A plug-in power supply's front panel holds its fan, mains inlet, lamp and pull handle, and passes a 150 N pull into the case; 200,000 a year, sizes from the case's left side, the inlet panel's front and the case's underside (x right, y back, z up). The fan's front is at y -5.8, with screws 32 apart about x 24, z 20, and a 6 mm lamp sits beside it at x/z 47.5/30.4; the inlet snaps into a 1.0 mm panel at y 0, opening 20 x 27.5 at x/z 66.4/18.5. The handle has a 3 mm screw along y at x/z 48.2/14.4, one along x at y/z -12.5/14.4, and a lug at x 51.5 to 53.1; the case has its inner faces at x 0.8 and 85.4 and at z 1.0 and 37.3, with floor and cover open at the fan and the floor also under the inlet panel and at left up to y 10, and offers M3 screws at x/y 48.5/-1.7 above and below and y/z 1.5/7 at left, and 4 mm collars at y/z 5.3/6.3 and 5.3/30.7 at right, where a 15 mm latch leaf, centred at z 18.5, must stop at x 80.

The inlet's snaps fix the sheet at 1.0 mm, and galvanised steel of that thickness also suits the pull. One strip is folded in a progressive die: left flange, fan face, a step back at x 53.3, inlet face, and two tabs that are staked to the right wall.

The left flange runs forward as an ear, 7 mm wide, for the handle's cross screw. Even if it took all 150 N, the 3.9 mm² beside its hole would see 38 MPa. A window in the step's corner takes the lug.

Tabs folded back above and below the fan's side of the step meet cover and floor, with tapped collars that lengthen the M3 threads. The fan opening follows the 38 mm bore, and two small ears rise to the fan's upper screws. At the right, a window passes the latch leaf, and its edge at x 80 is the stop.

CAD program (FreeCAD, mm):

```python
"""Front wall."""

import FreeCAD as App
import Part
from FreeCAD import Vector

WIDTH = 86.4
HEIGHT = 38.1
BASE_T, SHEET = 1.0, 0.8  # base and cover. Their inner bend radii equal the thickness
WALL_T, WALL_R = 1.0, 0.8  # front wall and its inner bend radius; the inlet snaps into 1.0
NOSE_Y, STEP_X = -6.8, 53.3  # the fan face stands ahead of the inlet face
MID_Z = 18.5  # middle of inlet and latch
INNER_X = WIDTH - BASE_T
ROOF_Z = HEIGHT - SHEET
LIP_Y = 10
SEAM_Z = 33.5  # where the cover's lip meets the inlet face
SIDE_SCREW = (1.5, 7)
NOSE_SCREW = (48.5, -1.7)  # x, y on top, and again underneath
COLLAR_H = 1.1
WALL_STAKES = [(5.3, MID_Z + side * 12.2) for side in (-1, 1)]  # y, z of the collars that are flared
STAKE_D = 3
STAKE_LAND = 0.55
STAKE_HOLE = 4.2
FAN = 40
FAN_PITCH = 32
FAN_BORE = 38
FAN_X, FAN_Y, FAN_Z = 24, NOSE_Y + WALL_T, FAN / 2
FAN_SCREWS = [(FAN_X + i * FAN_PITCH / 2, FAN_Z + k * FAN_PITCH / 2) for i in (-1, 1) for k in (-1, 1)]
EAR_X = SHEET + WALL_T
EAR_W = 7
EAR_END = -15.8
LUG_X = 51.5
FOOT_SCREW_Z, LEFT_SCREW_Y, RIGHT_SCREW_X = 14.4, -12.5, 48.2  # one screw through the ear, one from behind the wall
FOOT_HOLE = 3.1
INLET_X = 66.4
INLET_CUT = (20, 27.5)
LAMP_X, LAMP_Z, LAMP_HOLE = 47.5, 30.4, 6
LEAF_W = 15
STOP_X = 80


def block(x, y, z):
    """A box between limits."""
    return Part.makeBox(
        abs(x[1] - x[0]), abs(y[1] - y[0]), abs(z[1] - z[0]), Vector(min(x), min(y), min(z))
    )


def plate(x, y, z, width, height, radius):
    """A plate with round corners, centred at x, z; its back is at y."""
    box = block((x - width / 2, x + width / 2), (y - WALL_T, y), (z - height / 2, z + height / 2))
    corners = [e for e in box.Edges if abs(e.Vertexes[0].Y - e.Vertexes[1].Y) > 0.01]
    return box.makeFillet(radius, corners)


def fan_face_disc(x, z, radius):
    """A disc as thick as the fan face, and in it."""
    return Part.makeCylinder(radius, WALL_T, Vector(x, FAN_Y, z), Vector(0, -1, 0))


def upright_at(shape, places):
    """Upright edges at the given x, y."""
    return [
        e for e in shape.Edges
        if any(all(abs(v.X - x) < 0.01 and abs(v.Y - y) < 0.01 for v in e.Vertexes) for x, y in places)
    ]


def round_nose(box, radius):
    """Round the upper front edge of a box."""
    bounds = box.BoundBox
    edges = [
        e for e in box.Edges
        if all(abs(v.Y - bounds.YMin) < 0.01 and abs(v.Z - bounds.ZMax) < 0.01 for v in e.Vertexes)
    ]
    return box.makeFillet(radius, edges)


half, bend, neck = WALL_T / 2, WALL_T + WALL_R, (STAKE_D + BASE_T) / 2
heel, shoulder = BASE_T + bend + half, ROOF_Z - bend - half

# the bent strip
step_in, tab_in = STEP_X - WALL_T, INNER_X - WALL_T
outer_bends = [(SHEET, NOSE_Y), (STEP_X, NOSE_Y), (step_in, WALL_T), (INNER_X, 0)]
inner_bends = [(EAR_X, FAN_Y), (step_in, FAN_Y), (STEP_X, 0), (tab_in, WALL_T)]
outline = [
    (SHEET, 6), (SHEET, NOSE_Y), (STEP_X, NOSE_Y), (STEP_X, 0), (INNER_X, 0), (INNER_X, LIP_Y - 1),
    (tab_in, LIP_Y - 1), (tab_in, WALL_T), (step_in, WALL_T), (step_in, FAN_Y), (EAR_X, FAN_Y), (EAR_X, 6),
]
profile = Part.makePolygon([Vector(x, y, 0) for x, y in outline + outline[:1]])
wall = Part.Face(profile).extrude(Vector(0, 0, ROOF_Z - SHEET))
wall = wall.makeFillet(bend, upright_at(wall, outer_bends))
wall = wall.makeFillet(WALL_R, upright_at(wall, inner_bends))

for relief in (
    block((FAN_X + FAN / 2, WIDTH), (NOSE_Y, LIP_Y), (shoulder, HEIGHT)),
    block((FAN_X + FAN / 2, STEP_X), (NOSE_Y, -bend), (0, heel)),
    block((STEP_X - WALL_T, STEP_X + WALL_R + half), (-bend, WALL_T), (0, heel)),
    block((STEP_X - WALL_T, WIDTH), (-WALL_R - half, bend + half), (SEAM_Z, HEIGHT)),
    block((STOP_X, WIDTH), (0, LIP_Y), (SEAM_Z + 0.4, HEIGHT)),
    block((INNER_X - bend - half, WIDTH), (0, LIP_Y), (0, 2 * BASE_T + 0.2)),
    block((STOP_X, WIDTH), (0, LIP_Y), (MID_Z - LEAF_W / 2 - 0.6, MID_Z + LEAF_W / 2 + 0.6)),
):
    wall = wall.cut(relief)
wall = wall.removeSplitter()

# fan face: corners for the upper screws, then the openings
for side in (-1, 1):
    wall = wall.fuse(plate(FAN_X + side * 15.35, FAN_Y, FAN - 3, 9.3, 6, 1.5))
wall = wall.removeSplitter()
fan_window = plate(FAN_X, FAN_Y, FAN_Z, FAN_BORE + 0.2, 22, 2)
# the bore is flat at the bottom; its sides lie within the window
fan_bore = fan_face_disc(FAN_X, FAN_Z, FAN_BORE / 2 + 0.1).common(
    block((FAN_X - FAN_BORE / 2 + 2, FAN_X + FAN_BORE / 2 - 2), (NOSE_Y, FAN_Y), (2.5, FAN))
)
wall = wall.cut(fan_window).cut(fan_bore)
wall = wall.cut(block((FAN_X - 21.4 / 2, FAN_X + 21.4 / 2), (NOSE_Y, FAN_Y), (FAN - 6, FAN + 6)))
for x, z in FAN_SCREWS:
    wall = wall.cut(fan_face_disc(x, z, 2.2))
wall = wall.cut(fan_face_disc(LAMP_X, LAMP_Z, LAMP_HOLE / 2))

inlet = plate(INLET_X, WALL_T, MID_Z, *INLET_CUT, 1)
wall = wall.cut(inlet).removeSplitter()

# seats of the handle: an ear that runs on from the left face, and a window in the step's corner
low, high, root = FOOT_SCREW_Z - EAR_W / 2, FOOT_SCREW_Z + EAR_W / 2, NOSE_Y + 3.6
wall = wall.cut(block((0, FAN_X), (NOSE_Y, root), (low - WALL_T, high + WALL_T)))
wall = wall.cut(block((LUG_X - 0.2, STEP_X), (NOSE_Y, NOSE_Y + bend), (low, high)))
wall = wall.fuse(block((SHEET, EAR_X), (EAR_END, root), (low, high))).removeSplitter()
wall = wall.cut(
    Part.makeCylinder(FOOT_HOLE / 2, WALL_T, Vector(SHEET, LEFT_SCREW_Y, FOOT_SCREW_Z), Vector(1, 0, 0))
)
wall = wall.cut(fan_face_disc(RIGHT_SCREW_X, FOOT_SCREW_Z, FOOT_HOLE / 2))

# tabs that close the step and take the handle's pull into cover and floor
start, end = FAN_X + FAN / 2 + 1, STEP_X - bend - 0.2
tip = NOSE_SCREW[1] + 3.5
tab_inside = round_nose(block((start, end), (FAN_Y, tip), (shoulder - 1, ROOF_Z - WALL_T)), WALL_R)
tab = round_nose(block((start, end), (NOSE_Y, tip), (shoulder - 1, ROOF_Z)), bend).cut(tab_inside)
collar_end = Vector(*NOSE_SCREW, ROOF_Z - WALL_T - COLLAR_H)
tab = tab.fuse(Part.makeCylinder((3 + WALL_T) / 2, COLLAR_H, collar_end))
tab = tab.cut(Part.makeCylinder(1.5, WALL_T + COLLAR_H, collar_end)).removeSplitter()
wall = wall.fuse(tab)
wall = wall.fuse(tab.mirror(Vector(0, 0, (ROOF_Z + BASE_T) / 2), Vector(0, 0, 1))).removeSplitter()

# collar of the side screw
wall = wall.fuse(
    Part.makeCylinder((3 + WALL_T) / 2, COLLAR_H, Vector(EAR_X, *SIDE_SCREW), Vector(1, 0, 0))
)
wall = wall.cut(Part.makeCylinder(1.5, WALL_T + COLLAR_H, Vector(SHEET, *SIDE_SCREW), Vector(1, 0, 0)))

# countersunk from inside for the flared collars
sink = neck + WALL_T - STAKE_LAND
for y, z in WALL_STAKES:
    inside = Vector(INNER_X - WALL_T, y, z)
    wall = wall.cut(Part.makeCylinder(STAKE_HOLE / 2, 2 * WALL_T, inside, Vector(1, 0, 0)))
    wall = wall.cut(Part.makeCone(sink, sink - WALL_T, WALL_T, inside, Vector(1, 0, 0)))

result = wall.removeSplitter()
Part.show(result)
```
